This is the last wheel in a solar toy frog: once a turn it lifts a follower slowly, then lets it drop, and the frog hops. The datum is its own axis; distances across are from the body's middle plane.

1. It turns on a fixed 1.5 mm steel shaft between faces 4.65 right and 1.5 left. The right-hand face is 4.3 across.
2. An 8-tooth pinion drives it on 8 mm centres, at 4:1: module 0.4, 20 degrees, tip radius 2.19, teeth 0.82 thick. The pinion spans 5.0 to 2.65 right.
3. The nylon follower has a nose of 0.6 radius, between 2.4 right and 1.1 left. The nose's centre rests 2.75 from the axis, must be lifted to 6.2, and then falls freely.
4. Seen from the left, nose of the frog to the left, it turns anticlockwise.
5. The follower presses with 1.3 N, or 78 N under a child's finger.
6. Drive torque is scarce. It runs dry. 100,000 a year.

Wheel and cam are one moulding, so the cam can't slip on the wheel. Acetal slides well on a nylon follower and a steel shaft without oil.

Scarce torque asks for a long, even climb. The snail rises from 1.8 to 5.6 mm radius over 300 degrees, 0.73 mm a radian, so lifting 1.3 N takes about 0.9 N mm before friction. A radial step lets the nose drop, and 55 degrees of low radius follow. The resting nose stays 0.35 mm clear of that.

The toothed disc, 32 teeth, is 1.5 thick and lies opposite the pinion. Its slim teeth leave 0.11 mm of backlash. The cam is 4.1 wide and covers the 3.5 mm nose. A small hub brings the length to 5.85, with 0.15 play at each end.

The high lobe would be a thick lump that sinks as it cools, so it is cored from the wheel's back, leaving 1.1 mm of wall under the track and 0.9 at the thinnest, behind the step. The gate is sunk in a dimple, clear of the thrust face.

The part in CadQuery (millimetres):

```python
"""Cam wheel. It turns about z; z = 0 is the wheel's back, 4.5 mm right of the body's middle plane, and z points left."""

import math
import cadquery as cq


def polar(centre, radius, angle):
    return (centre[0] + radius * math.cos(math.radians(angle)), centre[1] + radius * math.sin(math.radians(angle)))


def bearing(start, end):
    return math.degrees(math.atan2(end[1] - start[1], end[0] - start[0]))


def corner(a, b, opposite):
    """The angle between the sides a and b of a triangle."""
    return math.degrees(math.acos((a * a + b * b - opposite * opposite) / (2 * a * b)))


LEAD_IN = 0.3
HIP = (23.8, 18.6)
HIP_SWING = 25
MODULE, PINION_TEETH, WHEEL_TEETH, PRESSURE_ANGLE = 0.4, 8, 32, 20
PINION_TOOTH, PINION_TIP_R, PINION_FOOT_R, PINION_ROOT_R = 0.82, 2.19, 1.38, 1.25  # thickness on the pitch circle, and radii; the root's round starts at the foot
BACKLASH, WHEEL_R, WHEEL_FOOT_R, WHEEL_ROOT_R = 0.11, 6.62, 5.95, 5.65
WHEEL_TOOTH = math.pi * MODULE - PINION_TOOTH - BACKLASH
CENTRES = MODULE * (PINION_TEETH + WHEEL_TEETH) / 2
STAGE_ANGLES = (-27, -32, 29, -30)  # from the motor to the first shaft, and on from shaft to shaft
SHAFTS = [(-6.6, 25)]
for stage_angle in STAGE_ANGLES[1:]:
    SHAFTS.append(polar(SHAFTS[-1], CENTRES, stage_angle))
WHEEL_T = 1.5
GATE_AT, DIMPLE_D, DIMPLE_DEPTH = (0, -3.6), 2, 0.5  # the gate's pip is sunk in the web, outside the boss
WHEEL_BORE = 1.58
SHAFT_BOSS_D = 4.3
CAM_BASE_R, CAM_T, CAM_RAMP, CAM_DWELL = 1.8, 4.1, 300, 55
CAM_RIM = 1.1  # the wall and the lid of its coring, which opens through the wheel
CAM_HUB_H = 0.25
CAM_WHEEL_L = WHEEL_T + CAM_T + CAM_HUB_H
LEVER_L = 8.2
NOSE_R = 0.6
NOSE_GAP = 0.35
HIP_TO_CAM = math.dist(HIP, SHAFTS[-1])
LEVER_LIFT = corner(HIP_TO_CAM, LEVER_L, CAM_BASE_R + NOSE_GAP + NOSE_R)
LEVER_ANGLE = bearing(HIP, SHAFTS[-1]) - LEVER_LIFT
CAM_TOP_R = math.dist(polar(HIP, LEVER_L, LEVER_ANGLE - HIP_SWING), SHAFTS[-1]) - NOSE_R


def gear_outline(teeth):
    """Involute teeth of a pinion or a wheel, one of them on +x. Below the base circle the flanks are radial."""
    thickness, tip_r, foot_r, root_r = (PINION_TOOTH, PINION_TIP_R, PINION_FOOT_R, PINION_ROOT_R) if teeth == PINION_TEETH else (WHEEL_TOOTH, WHEEL_R, WHEEL_FOOT_R, WHEEL_ROOT_R)
    pitch_r, pressure = MODULE * teeth / 2, math.radians(PRESSURE_ANGLE)
    base_r = pitch_r * math.cos(pressure)
    radii = [math.hypot(base_r, share * math.sqrt(tip_r**2 - base_r**2)) for share in (0, 0.3, 0.5, 0.7, 0.85, 1)]

    def flank(k, way, r):
        roll = math.acos(min(base_r / r, 1))
        return polar((0, 0), r, 360 * k / teeth + way * math.degrees(thickness / (2 * pitch_r) + math.tan(pressure) - pressure - math.tan(roll) + roll))

    outline = cq.Workplane("XY").moveTo(*flank(0, -1, foot_r))
    for k in range(teeth):
        outline = (
            outline.lineTo(*flank(k, -1, base_r))
            .spline([flank(k, -1, r) for r in radii[1:]], includeCurrent=True)
            .lineTo(*flank(k, 1, tip_r))
            .spline([flank(k, 1, r) for r in radii[-2::-1]], includeCurrent=True)
            .lineTo(*flank(k, 1, foot_r))
            .threePointArc(polar((0, 0), root_r, 360 * (k + 0.5) / teeth), flank(k + 1, -1, foot_r))
        )
    return outline.close()


def wheel_blank():
    """The toothed disc, with the gate's dimple in its back."""
    dimple = cq.Solid.makeCone(DIMPLE_D / 2, DIMPLE_D / 2 - DIMPLE_DEPTH / 2, DIMPLE_DEPTH, pnt=cq.Vector(*GATE_AT, 0))
    return gear_outline(WHEEL_TEETH).extrude(WHEEL_T).cut(cq.Workplane(obj=dimple))


def snail(share, less=0):
    """The point of the cam's ramp at that share of its rise; the step lies on +x."""
    return polar((0, 0), CAM_BASE_R + (CAM_TOP_R - CAM_BASE_R) * share - less, -CAM_DWELL - CAM_RAMP * share)


def cam_coring():
    """The hollow in the cam's lobe; it opens at the wheel's back, outside the boss."""
    rim = [snail(k / 20, CAM_RIM) for k in range(13, 20)]
    hub = [polar((0, 0), SHAFT_BOSS_D / 2 + 0.1, -CAM_DWELL - CAM_RAMP * k / 20) for k in (13, 16, 19)]
    return (
        cq.Workplane("XY")
        .moveTo(*rim[0])
        .spline(rim[1:], includeCurrent=True)
        .lineTo(*hub[2])
        .threePointArc(hub[1], hub[0])
        .close()
        .extrude(WHEEL_T + CAM_T - CAM_RIM)
        .edges("|Z")
        .fillet(0.4)
    )


cam = (
    cq.Workplane("XY", origin=(0, 0, WHEEL_T))
    .moveTo(CAM_BASE_R, 0)
    .threePointArc(polar((0, 0), CAM_BASE_R, -CAM_DWELL / 2), snail(0))
    .spline([snail(k / 20) for k in range(1, 21)], includeCurrent=True)
    .threePointArc(polar((0, 0), CAM_TOP_R, (360 - CAM_DWELL - CAM_RAMP) / 2), (CAM_TOP_R, 0))
    .close()
    .extrude(CAM_T)
)

wheel = (
    wheel_blank()
    .union(cam)
    .cut(cam_coring())
    .union(cq.Workplane("XY").circle(CAM_BASE_R - 0.3).extrude(CAM_WHEEL_L))
    .faces(">Z")
    .workplane(origin=(0, 0, 0))
    .hole(WHEEL_BORE)
    .edges(cq.selectors.NearestToPointSelector((0, 0, 0)))
    .chamfer(LEAD_IN)
)

result = wheel
```
